- Wrist of a welding robot, tilting ±140°; carries the last reducer and an 8 kg tool at the end of a 2 m arm, so it should be light.
- Datum: tilt axis y crosses tool axis x at zero.
- Fork: cheeks 66 mm apart, rounded at 48 mm radius; closed 52 mm behind the axis, and dished there above and below to let the wrist fold back.
- Tilt drive: output face at y = 24, 56 mm across, eight M4 on 24 mm, a 5 mm pin at x = −22. Its 70 mm case begins at y = 28.
- Support journal: flange at y = −31, 34 mm spigot, four M3 on 41 mm.
- Last reducer: flange seat at x = 86, 86 mm across, six M4 on 73 mm; body 60 mm, reaching 28 mm inward; from there a neck 28 mm across runs on to x = 27.
- Inside: two greased bevel gears, 25.4 mm across, backs 26 mm from zero.
- Peak torque: 51 N m about y, 34 about x.
- 600 a year.

Three precise seats have to share one hollow, light body. That suits a sand casting in A356 with one core, bored from three sides.

- The drum is 90 mm across and 62 wide. It clears each cheek by 2 mm and the closed fork behind by 7.
- A 34 mm bore runs from the journal side across to y = 18. It centres the journal, gives the bevel gears their room, and lets a driver reach the tilt drive's screws. Their 9 mm washers, on a 24 mm circle, span 33 mm.
- The web left there is 6 mm thick. Eight M4 at about 4 kN hold 8 × 4 × 0.15 × 12 mm = 58 N m by friction, against 51. That is little margin, so the pin matters.
- Round the tilt drive's case, a 72 mm relief stops at y = 27, 1 mm clear.
- A nose of 86 mm takes the last reducer in a bore 29 mm deep.
- Two M10 × 1 ports, above and below, let grease in and out.

CAD program (CadQuery, mm):

```python
"""Wrist body."""

import math
import cadquery as cq

X, Y, Z = (1, 0, 0), (0, 1, 0), (0, 0, 1)
DRAFT = 1.5
LEAD = 0.5
PITCH = {3: 0.5, 4: 0.7}
CLEAR = {4: 4.5}
MIDDLE = [(0, 0)]


def polar(r, angle, centre=(0, 0)):
    return centre[0] + r * math.cos(math.radians(angle)), centre[1] + r * math.sin(math.radians(angle))


def ring(pcd, count, start=0, centre=(0, 0)):
    return [polar(pcd / 2, start + 360 * k / count, centre) for k in range(count)]


ZERO_WIDTH, ZERO_DEPTH = 8, 4
PORT_M, PORT_PITCH, PORT_PLUG = 10, 1, 8  # DIN 906

J5_OUT, J5_BODY, J5_OUT_HOLES = 56, 70, ring(24, 8, 22.5)
J5_DOWEL_D, J5_DOWEL_LENGTH, J5_DOWEL_SPOT = 5, 10, (-22, 0)
J6_BODY, J6_FLANGE, J6_F1, J6_CASE_HOLES = 60, 86, 14, ring(73, 6)
HUB_RECESS = 3
J5_FACE = 24
WRIST_HALF, WRIST_R, J6_FACE, WRIST_BORE, WRIST_WEB = 31, 45, 100, 34, 18
WRIST_END = J6_FACE - J6_F1
WRIST_NOSE = [(0, 20), (58, 22), (60, 47), (86, 64), (86, WRIST_END + 2), (0, WRIST_END + 4)]
WRIST_ROOM = [(0, -8), (31, -8), (31, 60), (54, 60), (54, WRIST_END + 40), (0, WRIST_END + 41)]
TRUNNION_SCREWS = ring(41, 4, 45)
WRIST_CLIP = [(68, 0)]  # a thread for the user's cable clip


def revolved(profile, blend=0):
    """A turned profile (diameter, z) about the z axis; blend rounds all its corners."""
    points = [(d / 2, z) for d, z in profile]
    section = cq.Sketch().polygon(points + points[:1])
    if blend:
        section = section.vertices("not <X").fillet(blend)
    return cq.Workplane("XZ").placeSketch(section).revolve()


def bore(d, depth, lead=0):
    mouth = [(d, -lead), (d + 2 * lead, 0)] if lead else [(d, 0)]
    return revolved([(0, -depth), (d, -depth), *mouth, (0, 0)])


def ream(d, depth):
    pilot = round(d - 0.3, 1)
    return revolved([
        (0, -depth - 1), (pilot, -depth - 1), (pilot, -depth), (d, -depth),
        (d, -LEAD), (d + 2 * LEAD, 0), (0, 0),
    ])


def tap(d, depth, pitch, drilled=0):
    drilled, core = drilled or depth + 2 * pitch, d - pitch
    return revolved([(0, -drilled), (core, -drilled), (core, -depth), (d, -depth), (d, 0), (0, 0)])


def holes(tool, origin, way, spots=MIDDLE):
    """The tool at each of the spots on the plane through origin that faces along way."""
    plane = cq.Plane(origin, Y if way[0] else X, way)
    return cq.Workplane(plane).pushPoints(spots).eachpoint(lambda loc: tool.val().moved(loc), True)


# A cast body that is drafted both ways from its parting
cast_half = WRIST_HALF + 2
cast_r = WRIST_R - cast_half * math.tan(math.radians(DRAFT))
wrist_outside = (
    cq.Workplane("XY")
    .polyline([(0, -cast_half), (cast_r, -cast_half), (WRIST_R, 0), (cast_r, cast_half), (0, cast_half)])
    .close()
    .revolve()
    .faces("<Y or >Y")
    .edges()
    .fillet(4)
    .union(revolved(WRIST_NOSE, blend=2).rotate((0, 0, 0), Y, 90))
)

wrist_room = (
    revolved(WRIST_ROOM, blend=3)
    .rotate((0, 0, 0), Y, 90)
    .union(cq.Workplane("XZ", origin=(0, 8, 0)).circle(14.5).extrude(WRIST_HALF + 28, taper=DRAFT))
)

wrist = wrist_outside.cut(wrist_room)

# The two side faces
for side in (-1, 1):
    wrist = wrist.cut(cq.Workplane("XY").box(105, 3, 112).translate((-3.5, side * (WRIST_HALF + 1.5), 0)))

# Trunnion side
trunnion_face = (0, -WRIST_HALF, 0)
wrist = (
    wrist
    .cut(holes(bore(WRIST_BORE, WRIST_HALF + WRIST_WEB, LEAD), trunnion_face, (0, -1, 0)))
    .cut(holes(tap(3, 11, PITCH[3]), trunnion_face, (0, -1, 0), TRUNNION_SCREWS))
)

# J5 reducer side
wrist = (
    wrist
    .cut(holes(bore(J5_BODY + 2, WRIST_HALF - J5_FACE - HUB_RECESS), (0, WRIST_HALF, 0), Y))
    .cut(holes(bore(J5_OUT, HUB_RECESS, LEAD), (0, J5_FACE + HUB_RECESS, 0), Y))
    .cut(holes(bore(CLEAR[4], J5_FACE - WRIST_WEB), (0, J5_FACE, 0), Y, J5_OUT_HOLES))
    .cut(holes(ream(J5_DOWEL_D, J5_DOWEL_LENGTH / 2 + 1), (0, J5_FACE, 0), Y, [J5_DOWEL_SPOT]))
)

# J6 reducer end
wrist = (
    wrist
    .cut(cq.Workplane("XY").box(4.5, 92, 92).translate((WRIST_END + 2.25, 0, 0)))
    .cut(holes(bore(J6_BODY, 29, LEAD), (WRIST_END, 0, 0), X))
    .cut(holes(tap(4, 12, PITCH[4]), (WRIST_END, 0, 0), X, J6_CASE_HOLES))
)

# A notch in a rim. Each axis has one on both of its links; at its zero a gauge block enters the pair.
zero_height = ZERO_DEPTH + 6
j5_zero = (
    cq.Workplane("XY")
    .box(ZERO_WIDTH, 11, zero_height)
    .edges("|Y")
    .fillet(3.2)
    .translate((0, -WRIST_HALF + 4.5, WRIST_R - 1 - ZERO_DEPTH + zero_height / 2))
)
j6_zero = (
    cq.Workplane("XY")
    .box(9, ZERO_WIDTH, zero_height)
    .edges("|X")
    .fillet(3.2)
    .translate((WRIST_END - 3.5, 0, -J6_FLANGE / 2 + ZERO_DEPTH - zero_height / 2))
)
wrist = wrist.cut(j5_zero).cut(j6_zero)

wrist = wrist.cut(holes(tap(4, 6, PITCH[4]), (0, 0, J6_FLANGE / 2), Z, WRIST_CLIP))

# grease in and out for the mitre gears
grease_port = tap(PORT_M, PORT_PLUG + 3, PORT_PITCH, drilled=WRIST_R - 14)
for side in (1, -1):
    wrist = wrist.cut(holes(grease_port, (0, 0, side * WRIST_R), (0, 0, side)))

result = wrist
```
